Two 40 mm loudspeakers, 17 mm deep, have to sit behind the top of a robot's front cover and be heard through a slit at 1,000 to 1,007 mm height, and the same part hangs the cover's upper end, about 16 N in all, from a roof plate whose underside is at 1,024 mm. From the robot's axis, the cover's inner face has a radius of 272 mm and ends at 999 mm height; two M4 screws come down through the roof 255 mm ahead and 62 mm to each side, reaching 5.2 mm below it. A steel plate behind starts 247 mm ahead, a 40 mm wide mast stands in the middle, and tongues of the hood lie 76 mm to each side; 60 a year, indoors.

A curved front, a hollow and two screw seats in one small body suit powder printing in PA12, with no tool for 60 pieces.

The box is open at the front. Its edges follow the 272 mm radius and are bonded to the cover, which closes the hollow up to 999 mm; above that the sound leaves through the slit. It is 144 mm wide, 4 mm clear of the hood's tongues, and its back lies 249 mm ahead of the axis, 2 mm clear of the steel plate.

The speakers are glued to the back, 46 mm to each side, so they pass the mast with 6 mm to spare. Their openings are 34 mm, leaving a 3 mm seat all round.

Back and sides are 3 mm. The top is 10 mm, because it takes threaded inserts in holes 8 mm deep, and it bears flat on the roof plate. The floor is 6 mm, which widens the bond to the cover.

The model, in build123d:

```python
"""Speaker box. Bonded behind the top of the spine cover, which it hangs from the roof plate."""

from build123d import *

BASE_R = 280
SHOULDER_T = 8
WAIST_R = BASE_R - SHOULDER_T
FLOOR_UNDER = 120
FLOOR_T = 6
PLATE_T = 6
LOWER_POST_L, POST_L = 118, 137
FLOOR_Z = FLOOR_UNDER + FLOOR_T  # upper faces
SHELF_Z = FLOOR_Z + LOWER_POST_L + PLATE_T
DECK_Z = SHELF_Z + POST_L + PLATE_T
UPRIGHT_L = 631
ROOF_Z = DECK_Z + UPRIGHT_L + PLATE_T
SPEAKER_BOX, SPEAKER_AT, SPEAKER_D, BOX_SCREW = (-249, 72, 950), (46, 984), 40, (-255, 62)


def both(*points):
    """Points and their twins on the other side of the robot."""
    return [(x, s * y) for x, y in points for s in (1, -1)]


def rod(d, z0, z1, at=(0, 0)):
    return Solid.make_cylinder(d / 2, z1 - z0, Plane((*at, z0)))


def block(x, y, z):
    """A box between three pairs of limits."""
    return Solid.make_box(x[1] - x[0], y[1] - y[0], z[1] - z[0], Plane((x[0], y[0], z[0])))


back, half, low = SPEAKER_BOX
top = ROOF_Z - PLATE_T
with BuildPart() as case:
    add(block((-BASE_R, back), (-half, half), (low, top)) & rod(2 * WAIST_R, low, top))
    add(block((-BASE_R, back - 3), (3 - half, half - 3), (low + 6, top - 10)), mode=Mode.SUBTRACT)
    with BuildSketch(Plane.YZ.offset(back)):
        with Locations(*[(s * SPEAKER_AT[0], SPEAKER_AT[1]) for s in (1, -1)]):
            Circle(SPEAKER_D / 2 - 3)
    extrude(amount=-3, mode=Mode.SUBTRACT)
    add([rod(5, top - 8, top, at) for at in both(BOX_SCREW)], mode=Mode.SUBTRACT)

result = case.part
```
